Five connections on each robot arm need a cover, 30,000 covers a year. Each connection is a metal clamp ring, 114 mm across and 11.6 mm wide, in the middle of a groove. The groove's shoulders are 13 mm apart at the tightest and 113 to 116 mm across. At the tightest, one is 113 mm across and the other 114 mm. A 113 mm shoulder never turns against the clamp. At some connections one shoulder turns slowly against the clamp, and a loose plastic ring, 113.8 mm across, lies between them. The cover keeps dust, splashes and fingers out of the groove. It meets oily hands and workshop air. A fitter must be able to take it off and put it back without tools, to reach the clamp's screws. Nothing may stand out that could catch a sleeve.

A cover that goes on without tools and grips by itself suggests an elastic ring. I choose NBR because of the oil, and press it in a mould as a closed ring, since a joint in the ring would be a leak and a weak place.

The bore is moulded at 111.6 mm. On the 114 mm clamp it stretches by 114 / 111.6, about 2 %. That holds it in place, and a hand can still pull it off. The band is moulded 12.9 mm wide, as its plain edge stands back by 0.1 mm. The stretch of 2 % narrows it by about 1 %, to 12.8 mm. So in the tightest groove a slit of 13 - 12.8 = 0.2 mm stays open at the plain edge and still lets in fine dust and splashes. Before the mould is made, that edge must move out by 0.2 mm, which the program doesn't show yet. Beside a turning shoulder the groove is 13.3 mm wide, so 0.3 mm then stays free there and the band doesn't rub. The band also lies on the 114 mm clamp, so beside a 113 mm shoulder a plain edge would leave a slit of (114 - 113) / 2 = 0.5 mm and let in dust and splashes. So the other edge has an inner lip, 0.5 mm wide and 0.8 mm deep, that hangs in the (13 - 11.6) / 2 = 0.7 mm between clamp and shoulder. It reaches 0.8 - 0.5 = 0.3 mm below the shoulder's rim, and its side is straight, so that it can lie flat against the shoulder. The fitter turns it toward the 113 mm shoulder or, where there is none, toward the one that stands still, and pushes the band against that. The lip is moulded at 111.6 - 1.6 = 110 mm. Over a 116 mm shoulder it stretches by 116 / 110, about 5 %, which a hand can still do.

The outside is moulded at 114 mm, for a wall of (114 - 111.6) / 2 = 1.2 mm. The fitted band is then 116.4 mm across. That is 1.2 mm over the clamp and nearly flush with the 116 mm shoulder.

The mould can't have the fitted outside: with the moulded bore that would make the wall (116.4 - 111.6) / 2 = 2.4 mm, twice what it should be. A band moulded so would be about 118.7 mm across on the clamp and stand 1.4 mm over the 116 mm shoulder, where it could catch a sleeve.

Even with the thin wall the band stands (116.4 - 113) / 2 = 1.7 mm over a 113 mm shoulder. A 0.5 mm rounding would leave 1.7 - 0.5 = 1.2 mm of that step upright, and it could catch a sleeve. The lip makes its edge deep enough for a rounding of 1.7 mm, which leaves nothing upright there. The plain edge has room for 1 mm. It lies beside a shoulder of 114 mm or more, so at most (116.4 - 114) / 2 - 1 = 0.2 mm stays upright. Whether a sleeve slides over both edges must be tried on the first bands. The program draws the band as moulded, before the clamp stretches it.

The part in CadQuery (millimetres):

```python
"""Large band, as moulded: the clamp stretches it by about 2 %."""

import cadquery as cq

CLAMP_R = 57
BAND_T = 1.2
BAND_STRETCH = 0.02
LIP_W, LIP_DEPTH = 0.5, 0.8  # it hangs between the clamp and a shoulder that stands still
LIP_ROUND, PLAIN_ROUND = 1.7, 1  # of the outer edges, over the lip and opposite

r = CLAMP_R
width = 13

bore, edge = round(r * (1 - BAND_STRETCH) - 0.05, 1), width / 2
outside, tip = bore + BAND_T, bore - LIP_DEPTH

profile = [
    (bore, 0.1 - edge),
    (outside, -edge),
    (outside, edge),
    (tip, edge),
    (tip, edge - LIP_W),
    (bore, edge - LIP_W),
]

half = (
    cq.Sketch()
    .polygon(profile + profile[:1])
    .vertices(">X and <Y")
    .fillet(PLAIN_ROUND)
    .reset()
    .vertices(">X and >Y")
    .fillet(LIP_ROUND)
    .reset()
)

result = cq.Workplane("XZ").placeSketch(half).revolve(360, (0, 0, 0), (0, 1, 0))
```
